Inside an ionizer bar, this part receives a needle cartridge, carries its two contacts and guides two high-voltage wires. Datum: the station's centre on the cover's outer face; depths run inward.

- Housing channel: 22.4 wide, floor at depth 11, with 2 mm dowel holes 9.7 either side of centre. The cover's inner face is at depth 1.5.
- A 5 mm air nozzle passes through the centre.
- Cartridge: round-ended plug 24 x 8 to depth 6, lugs 29 x 4 between depths 1.55 and 3.5. It enters 30° clockwise of the bar's line and turns into line. Stop it at both ends, at 0.5 N m, and hold it lightly when locked.
- Contacts, one at each end: strip 3 wide and 0.2 thick, underside at depth 8.7, two 1.6 mm holes 23 along the bar from centre, one on the middle line and one 6 toward the contact's own wire.
- Wires: 2 mm, one along each side, at +7 and −7 kV. Keep a wall between each and the other pole.
- Stations are 80 apart. 18,000 a year, 50 °C, flame-retardant.

So many small functions in one insulating piece call for injection moulding, here in flame-retardant PC-ABS.

The base is 50 x 22 x 1.5 mm, with 0.2 mm a side in the channel. Two 1.8 mm dowels set its position. Walls are 1.5 mm with 0.6° of draft.

A wall on each side stops the plug at the keyway angle; two braced corners stop the lugs when locked. Just before that stop, each lug passes a catch that stands 0.45 mm in its way. The catch sits on a tongue of the floor, freed by 1 mm slits, so the floor bends with the post. The post alone would be strained about 2% at its root; sharing the 0.45 mm keeps it near 1%.

A long wall on each side separates a wire from the opposite contact. Two clips hold each wire down. Windows in the floor form their undersides, so the mould needs no slides there.

Pegs of 1.5 mm pass through the contacts' holes and are heat-staked to 2.6 mm heads, which saves screws near the high voltage.

CAD program (FreeCAD, mm):

```python
"""Cartridge socket.

Origin at the brief's datum; z runs outward, so depths are negative z.
A bus is one of the two high-voltage wires, a rail is a side of the housing channel.
"""

import math

import FreeCAD as App
import Part
from FreeCAD import Vector

HEIGHT, COVER_WALL = 52, 1.5
SHELF_Y = 41
SNAP_PLAY = 0.3
TWIST = 30
SOCKET_L = 50
SOCKET_W = 22
SOCKET_WALL = 1.5
CROSS_X = 18.5
STOP_X = 12.4
STOP_Y = -5.5
SOCKET_BACK, SOCKET_RIM = SHELF_Y - HEIGHT, -COVER_WALL - SNAP_PLAY
SOCKET_FLOOR = SOCKET_BACK + SOCKET_WALL
DOWEL_Y = 9.7
DOWEL_D = 1.8
DOWEL_L = 2
WIRE_D, LANE_Y, SILL_X, SILL_H = 2, 8.8, (4.5, 13.5), 2.6  # each bus has a lane between a socket's wall and the rail
BUS_Y = LANE_Y + WIRE_D / 2
CLIP_X, CLIP_W, CLIP_T = (15, -20), 2.5, 1.2  # a bus snaps in from the side, and the rail then shuts the clips
BEAD_Y, BEAD_R = 10.65, 0.3  # closes a clip's mouth to 0.9 of the wire
CLIP_WINDOW, CLIP_WINDOW_Y, SHUT_OFF = (6, 1.5), 9.25, 3  # the mould forms a clip's underside through the floor
CATCH_X, CATCH_Y, CATCH_W, CATCH_SLIT = 14.5, -4, 4, 1  # elastic catches, 0.45 into the lugs' path
PEG_X = 23
PEG_D = 1.5
HEAD_D = 2.6
HEAD_H = 0.8
TAG_Y = -6
PAD_Z = SOCKET_FLOOR + 0.8
PEGS = [(PEG_X, 0), (PEG_X, TAG_Y)]
LEAF_W = 3
LEAF_T = 0.2
PLUG = (24, 8)
LUGS = (29, 4, 1)
NOZZLE_CLEAR = 5.2
DRAFT = 0.6


def rect(x0, x1, y0, y1):
    return [(x0, y0), (x1, y0), (x1, y1), (x0, y1)]


def drafted(points, z, height, taper=DRAFT):
    """A prism on a counterclockwise polygon, with its sides leaning inwards by the taper."""
    inset = abs(height) * math.tan(math.radians(taper))
    base = [Vector(x, y, z) for x, y in points]
    top = []
    for i, p in enumerate(base):
        a = (p - base[i - 1]).normalize()
        b = (base[(i + 1) % len(base)] - p).normalize()
        shift = Vector(-a.y - b.y, a.x + b.x, 0) * (inset / (1 + a.dot(b)))
        top.append(p + shift + Vector(0, 0, height))
    return Part.makeLoft([Part.makePolygon(ring + ring[:1]) for ring in (base, top)], True, True)


def slot(x, y, length, radius, z):
    """The outline of a slot along y, with the given length between its centres."""
    y0, y1 = y - length / 2, y + length / 2
    return Part.Wire([
        Part.Arc(Vector(x + radius, y1, z), Vector(x, y1 + radius, z), Vector(x - radius, y1, z)).toShape(),
        Part.LineSegment(Vector(x - radius, y1, z), Vector(x - radius, y0, z)).toShape(),
        Part.Arc(Vector(x - radius, y0, z), Vector(x, y0 - radius, z), Vector(x + radius, y0, z)).toShape(),
        Part.LineSegment(Vector(x + radius, y0, z), Vector(x + radius, y1, z)).toShape(),
    ])


def pairs(shapes):
    """The shapes, and the same again half a turn about the socket's axis."""
    return shapes + [s.rotated(Vector(0, 0, 0), Vector(0, 0, 1), 180) for s in shapes]


def clip_rooms():
    """The windows in a socket's floor, up to the undersides of the bus clips."""
    length, width = CLIP_WINDOW
    return pairs([
        drafted(
            rect(x - length / 2, x + length / 2, -CLIP_WINDOW_Y - width / 2, -CLIP_WINDOW_Y + width / 2),
            SOCKET_BACK, SOCKET_WALL + WIRE_D, SHUT_OFF,
        )
        for x in CLIP_X
    ])


staked = True

end, inner, lug = SOCKET_L / 2, LANE_Y - SOCKET_WALL, LUGS[1] / 2

socket = Part.makeBox(SOCKET_L, SOCKET_W, SOCKET_WALL, Vector(-end, -SOCKET_W / 2, SOCKET_BACK))
dowel = Part.makeCylinder(DOWEL_D / 2, DOWEL_L, Vector(0, DOWEL_Y, SOCKET_BACK - DOWEL_L))
socket = socket.multiFuse(pairs([dowel])).removeSplitter()
tips = [e for e in socket.Edges if e.CenterOfMass.z < SOCKET_BACK - DOWEL_L + 0.01]
socket = socket.makeChamfer(0.3, tips)
socket = socket.cut(Part.makeCylinder(NOZZLE_CLEAR / 2, 3 * SOCKET_WALL, Vector(0, 0, SOCKET_BACK - SOCKET_WALL)))

# the plug's long side, where it meets the sill's end and the top of its stop
sin, cos = math.sin(math.radians(TWIST)), math.cos(math.radians(TWIST))
plug_y = -(PLUG[1] / 2 + SILL_X[0] * sin) / cos
plug_x = -(PLUG[1] / 2 + STOP_Y * cos) / sin
outline = [
    (-end, -LANE_Y),  # wall between a bus and the other pole
    (CROSS_X + SOCKET_WALL, -LANE_Y),  # cross wall
    (CROSS_X + SOCKET_WALL, -lug),
    (CROSS_X, -lug),
    (CROSS_X, -inner),
    (SILL_X[0], -inner),  # stops the plug when the lugs stand in the keyway
    (SILL_X[0], plug_y),
    (plug_x, STOP_Y),
    (0, STOP_Y),
    (0, -inner),
    (-STOP_X, -inner),  # braced stop of the locked lug
    (-STOP_X, -lug),
    (-CROSS_X - SOCKET_WALL, -lug),
    (-CROSS_X - SOCKET_WALL, -inner),
    (-end, -inner),
]
cell = rect(-CROSS_X, -STOP_X - SOCKET_WALL, -inner, -lug - SOCKET_WALL)
walls = drafted(outline, SOCKET_FLOOR, SOCKET_RIM - SOCKET_FLOOR)
walls = walls.cut(drafted(cell, SOCKET_FLOOR, SOCKET_RIM - SOCKET_FLOOR, -DRAFT))
socket = socket.multiFuse(pairs([walls])).removeSplitter()

# the wall runs on as a sill where the plug swings over it
sill = drafted(rect(*SILL_X, -BUS_Y, STOP_Y), SOCKET_RIM, SOCKET_FLOOR + SILL_H - SOCKET_RIM)
socket = socket.cut(pairs([sill]))

# clips hold each bus down on both sides of the sill
clips = [
    drafted(rect(x - CLIP_W / 2, x + CLIP_W / 2, -BUS_Y, -inner - SOCKET_WALL / 2), SOCKET_FLOOR, WIRE_D + CLIP_T)
    for x in CLIP_X
]
socket = socket.multiFuse(pairs(clips)).removeSplitter()
socket = socket.cut(clip_rooms())
beads = [
    Part.makeCylinder(BEAD_R, CLIP_W, Vector(x - CLIP_W / 2, -BEAD_Y, SOCKET_FLOOR), Vector(1, 0, 0))
    for x in CLIP_X
]
socket = socket.multiFuse(pairs(beads)).removeSplitter()

# each catch stands on a tongue of the floor, which bends with it
room, tongue = [
    Part.makeBox(
        CROSS_X - CATCH_X + SOCKET_WALL / 2 + slit, CATCH_W + 2 * slit + 0.2, SOCKET_WALL,
        Vector(CATCH_X - SOCKET_WALL / 2 - slit, CATCH_Y - CATCH_W / 2 - slit - 0.1, SOCKET_BACK),
    )
    for slit in (CATCH_SLIT, 0)
]
socket = socket.cut(pairs([room.cut(tongue)]))
catch_h = SOCKET_RIM - SOCKET_FLOOR - 0.2
catch_r = SOCKET_WALL / 2
catch = Part.makeLoft([
    slot(CATCH_X, CATCH_Y, CATCH_W - SOCKET_WALL, catch_r, SOCKET_FLOOR),
    slot(CATCH_X, CATCH_Y, CATCH_W - SOCKET_WALL, catch_r - catch_h * math.tan(math.radians(DRAFT)), SOCKET_FLOOR + catch_h),
], True, True)
socket = socket.multiFuse(pairs([catch])).removeSplitter()

pad_y = TAG_Y - LEAF_W / 2
pad = Part.makeBox(end - CROSS_X, LEAF_W - pad_y, PAD_Z - SOCKET_FLOOR, Vector(CROSS_X, pad_y, SOCKET_FLOOR))
socket = socket.multiFuse(pairs([pad])).removeSplitter()

head = HEAD_D if staked else PEG_D
pegs = []
for x, y in PEGS:
    peg = Part.makeCylinder(PEG_D / 2, LEAF_T, Vector(x, y, PAD_Z))
    pegs.append(peg.fuse(Part.makeCylinder(head / 2, HEAD_H * (HEAD_D / head) ** 2, Vector(x, y, PAD_Z + LEAF_T))))
socket = socket.multiFuse(pairs(pegs)).removeSplitter()

result = socket
Part.show(result)
```
